Design the bracket that carries the motor-driven electrode lid of a gel analyser on its 3 mm deck. The lid's axis lies 28.5 mm above the deck; along it, from the centre line, a shaft 12 mm square runs from y = -48.7 to 52 mm, driven at the far end by a motor of 35 mm square with four M3 threads 26 mm apart and a 22 mm pilot, and held at the near end by a 5 mm pin in a plain bush of 7 mm outside diameter with a 1 mm flange. The motor gives up to 0.18 N m, and the lid, whose upper face is 10 mm from the axis and which widens from 96 to 122 mm at 31 mm from it, must stop 94° from shut, leaning past upright. A bed 100 mm wide, on the same centre line, ends 17 mm from the axis, on the side to which the lid shuts, and 150 brackets are needed a year in a room at 15 to 30 °C.

Both bearings of the lid sit on one piece, a U bent from 3 mm aluminium, so they come to the deck already in line. The bush hole is reamed, and the motor's screw holes are drilled, after bending, so bend errors don't shift them.

The lugs stand 103 mm apart inside. That takes the shaft and the bush's flange with 1.3 mm to spare. The foot is 30 mm wide and stays 2 mm clear of the bed. The motor's holes lie 13 mm to each side of the axis, and in a 30 mm lug they would have 0.3 mm of edge, so above the foot this lug widens to 18 mm on one side and 22 mm on the other. The 18 mm reach past the bed's end, but 3 mm to the side of it.

It also rises to 29 mm above the axis, for an M3 thread that holds the stop post. The wide part of the open lid stays 1.2 mm above it, and the slanted corner lets that part swing past. The lid meets the post 24 mm out, with 180 / 24 = 7.5 N at most. Two more M3 threads in the foot take screws from under the deck.

The part in CadQuery (millimetres):

```python
"""Lid bracket."""

import math
import cadquery as cq

PLATE = 3
BED_H = 23.5
BAR_H = 8
BAR_GAP = 3
LID_T = 4
SHAFT = 12
LID_OPEN = 94
LID_Z, LUG_Y = BED_H + BAR_H + BAR_GAP - SHAFT / 2, (-53, 56)
STOP_D = 6
NEMA14 = (35, 34, 26)


def mirrored(outline):
    """An outline's right half, and its left half after it."""
    return outline + [(-x, *rest) for x, *rest in outline[::-1]]


def turned(x, z, angle):
    """A point of the XZ plane, turned about the Y axis."""
    a = math.radians(angle)
    return x * math.cos(a) + z * math.sin(a), z * math.cos(a) - x * math.sin(a)


LID_STOP = turned(-24, SHAFT / 2 + LID_T + STOP_D / 2, LID_OPEN)
BRACKET_SCREWS = [(0, y) for y in (-35, 35)]

front, rear = LUG_Y
plate = [(-15, -LID_Z), (15, -LID_Z), (15, -18), (22, -18), (22, 29), (4, 29), (-18, 18), (-18, -18), (-15, -18)]
lug = mirrored([(15, -LID_Z), (15, -12), (7, 9)])

base_plane = cq.Workplane("XY", origin=(0, 0, -LID_Z))
rear_plane = cq.Workplane("XZ", origin=(0, rear, 0))
front_plane = cq.Workplane("XZ", origin=(0, front, 0))

bracket = (
    base_plane.center(0, (front + rear) / 2)
    .rect(30, rear - front)
    .extrude(PLATE)
    .union(rear_plane.polyline(plate).close().extrude(PLATE))
    .union(front_plane.polyline(lug).close().extrude(-PLATE))
)

# bends, inside and outside
bracket = (
    bracket.edges("|X")
    .filter(lambda e: abs(e.Center().z - (PLATE - LID_Z)) < 0.01)
    .fillet(PLATE)
)
bracket = bracket.edges("|X and <Z").fillet(2 * PLATE)

# holes
bracket = (
    bracket.cut(rear_plane.circle(22.5 / 2).extrude(PLATE))
    .cut(front_plane.circle(7 / 2).extrude(-PLATE))
    .cut(rear_plane.rarray(NEMA14[2], NEMA14[2], 2, 2).circle(3.4 / 2).extrude(PLATE))
    .cut(base_plane.pushPoints(BRACKET_SCREWS).circle(3 / 2).extrude(PLATE))
    .cut(rear_plane.pushPoints([LID_STOP]).circle(3 / 2).extrude(PLATE))
)

result = bracket
```
